At crossings, a check rail beside the running rail must pull our inspection trolley sideways. Design the shoe that rubs on it.

The shoe hangs under a metal foot 56 mm long and 15 or 16 mm thick, whose underside is 24 mm above the running rail's top. The foot has two M5 threads, 12 mm deep, 21 mm to each side of its middle and centred in its thickness. The rubbing face is vertical, in line with the foot's inner face or within 0.5 mm of it.

The check rail's top lies between 0 and 20 mm above the running rail. Reach at least 10 mm below the running rail's top, but not lower than the wheel flanges, at 14 mm. The trolley meets check rails at 2.8 m/s in either direction; allow 300 N sideways at the lower edge. Foot and rail must stay insulated from each other. We fit five to a trolley, 100 a year.

Sliding, insulating and 100 a year point to nylon printed from powder: PA12, with no mould to pay for.

The shoe is 16 mm thick and 36 mm high, so it ends 12 mm below the rail's top. At 76 mm it is longer than the foot, and its ends lead in from both directions. They are raked by 10 mm, and the rubbing face falls back 5 mm over the last 12 mm. Because of the rake, that lead-in fades to under 1 mm at the bottom edge. A check rail level with the running rail meets only the lowest 12 mm of the shoe, where the lead-in is 2.2 mm at most. The rake can't push sideways, so there the check rail's own flared end has to guide.

Two M5 screws go up from below. Their heads sit in 9.5 mm holes, 16 mm up from the lower edge, behind 3.25 mm of nylon that can wear. 300 N at 36 mm, tipping about a 15 mm foot's edge, 7.5 mm from the screws, pulls 720 N on each. Over 33 mm² under a head that is 22 MPa, which PA12 bears.

CAD program (CadQuery, mm):

```python
"""Check shoe."""

import cadquery as cq

NEAR, FAR = -1, 1
SIDES = (NEAR, FAR)
LEG_T = 16
SHOE, SHOE_RAKE, SHOE_LEAD, SHOE_SCREW, SHOE_GRIP = (76, 36), 10, (12, 5), 21, 20  # length and height; its ends' slope, and their lead-in
CLEAR = {3: 3.4, 4: 4.5, 5: 5.5, 6: 6.6, 8: 9}

# Hangs from y = 0, and slides on a check rail with its face at z = LEG_T; both ends are raked and led in
(length, height), (run, depth) = SHOE, SHOE_LEAD
part = (
    cq.Workplane("XY")
    .polyline([(-length / 2, 0), (SHOE_RAKE - length / 2, -height), (length / 2 - SHOE_RAKE, -height), (length / 2, 0)])
    .close()
    .extrude(LEG_T)
    .edges("|Z and <Y")
    .fillet(4)
)
for s in SIDES:
    lead_in = (
        cq.Workplane("XZ")
        .polyline([(s * (length / 2 - run), LEG_T), (s * length / 2, LEG_T - depth), (s * length / 2, LEG_T)])
        .close()
        .extrude(height)
    )
    part = part.cut(lead_in)

screws = [(s * SHOE_SCREW, LEG_T / 2) for s in SIDES]
part = part.cut(cq.Workplane("XZ").pushPoints(screws).circle(CLEAR[5] / 2).extrude(height))
part = part.cut(cq.Workplane("XZ").workplane(offset=SHOE_GRIP).pushPoints(screws).circle(9.5 / 2).extrude(height))

result = part
```
